- What it does: covers the place where the power cable enters a servo motor, and keeps dust, water jets (IP55) and cable tugs off the connections.
- Datum: flat pad on the motor; origin below the point where the cable leaves; "behind" is away from the free cable.
- Pad: 28 wide, from 0.5 ahead to 13 behind. Threads M2.5 at 10.3 either side, 7 behind.
- Cable: already connected when the cover goes on. Its rubber bush has a neck 8.2 wide, round on top, centred 6 above the pad, flaring 3° a side toward the pad, and 1.7 long between a rim and a flange 12.8 wide and 10.4 high. In the flange lies a brass plate 11 wide, crimped to the cable.
- Gasket on the pad: 1.2 thick, with a bead 1.5 high round the connections and a hole 4.5 wide round each thread.
- Inside: an earth screw and a loop of wire up to 10.1 high.
- Up to 20 above the pad is free. About 110 °C. 10,000 a year.

Because the cable is connected first, the cover has to come down over it. Its front wall is therefore open toward the pad, with an arch 7.8 wide that squeezes the 8.2 neck by 0.2 a side. The 1.5 wall sits between the bush's rim and flange, so a pull on the cable ends in this wall.

Two round feet, 1.2 high, stand on the pad under the screws. They fix the gasket's squeeze at 0.3 on the bead, as long as the screws are turned no harder than 0.15 N m. That puts about 300 N on each foot, or 32 MPa; the 0.7 N m that a steel M2.5 screw can take would put about 150 MPa there and crush the plastic. The screw heads sit in side hollows on ears 2.4 thick.

The room inside is 13.4 x 9, with its roof 10.5 above the pad, which clears the wire loop by 0.4 and the bush's flange by 0.1. The whole is 27 x 12 and 12 high. PBT with glass takes the heat, and the shape draws from a plain two-part mould.

CAD program (CadQuery, mm):

```python
"""Power outlet."""

from math import radians, tan
import cadquery as cq

CORE_DRAFT = 3
MOULD_DRAFT = 1
OUTLET_W, OUTLET_L, OUTLET_H, OUTLET_WALL, OUTLET_Z = 27, 12, 12, 1.5, 54
OUTLET_SCREW_X, OUTLET_SCREW_Z, OUTLET_EAR, OUTLET_SCALLOP = 10.3, 61, 3.6, 2.5
POWER_H = 6
BUSH_D = 8.2
BUSH_SQUEEZE = 0.2
GASKET_GAP = 1.2
COLLAR_D = 4.4


def level(z):
    return cq.Workplane("XY", origin=(0, 0, z))


def rounded_rect(width, length, radius):
    return cq.Sketch().rect(width, length).vertices().fillet(radius)


OUTLET_SCREWS = [(way * OUTLET_SCREW_X, OUTLET_Z - OUTLET_SCREW_Z) for way in (1, -1)]


def outlet_outline():
    """Seen from above; y = 0 is the front wall, where the cable leaves."""
    return rounded_rect(OUTLET_W, OUTLET_L, 1.8)


def outlet_room():
    return rounded_rect(2 * (OUTLET_SCREW_X - OUTLET_SCALLOP - 1.1), OUTLET_L - 2 * OUTLET_WALL, 0.8)


def arch(width, y, foot=0):
    """A section across the power cable, round on top and flaring to its foot; the sketch faces -y."""
    flare = (POWER_H - foot) * tan(radians(CORE_DRAFT))
    return (
        cq.Workplane("XZ", origin=(0, y, 0))
        .moveTo(-width / 2, POWER_H)
        .lineTo(-width / 2 - flare, foot)
        .lineTo(width / 2 + flare, foot)
        .lineTo(width / 2, POWER_H)
        .threePointArc((0, POWER_H + width / 2), (-width / 2, POWER_H))
        .close()
    )


def make_power_outlet():
    """A cover whose front wall is open downward: it drops over the bush when the cores are connected."""
    middle = [(0, -OUTLET_L / 2)]
    core_h = OUTLET_H - GASKET_GAP - OUTLET_WALL
    outlet = (
        level(GASKET_GAP)
        .pushPoints(middle)
        .placeSketch(outlet_outline())
        .extrude(OUTLET_H - GASKET_GAP, taper=MOULD_DRAFT)
        .faces(">Z")
        .edges()
        .fillet(1)
    )
    room = level(GASKET_GAP).pushPoints(middle).placeSketch(outlet_room()).extrude(core_h, taper=MOULD_DRAFT)

    # screw scallops, sketched on the top and facing down, so y is reversed
    scallop_x = OUTLET_SCREW_X + 2
    scallop_y = -OUTLET_SCREWS[0][1]
    scallop_w = 2 * OUTLET_SCALLOP + 0.2
    scallops = (
        cq.Workplane(cq.Plane(origin=(0, 0, OUTLET_H), xDir=(1, 0, 0), normal=(0, 0, -1)))
        .pushPoints([(scallop_x, scallop_y), (-scallop_x, scallop_y)])
        .slot2D(4 + scallop_w, scallop_w)
        .extrude(OUTLET_H - OUTLET_EAR, taper=MOULD_DRAFT)
    )

    # coring beside the room
    coring = (
        level(GASKET_GAP)
        .pushPoints([(OUTLET_SCREW_X, -2.3), (-OUTLET_SCREW_X, -2.3)])
        .placeSketch(rounded_rect(3.4, 1.8, 0.6))
        .extrude(core_h, taper=MOULD_DRAFT)
    )

    collars = level(0).pushPoints(OUTLET_SCREWS).circle(COLLAR_D / 2).extrude(GASKET_GAP)
    screw_holes = level(-1).pushPoints(OUTLET_SCREWS).circle(2.7 / 2).extrude(OUTLET_H + 2)
    cable = arch(BUSH_D - 2 * BUSH_SQUEEZE, 0.5).extrude(OUTLET_WALL + 1)

    return outlet.cut(room).cut(scallops).cut(coring).union(collars).cut(screw_holes).cut(cable)


result = make_power_outlet()
```
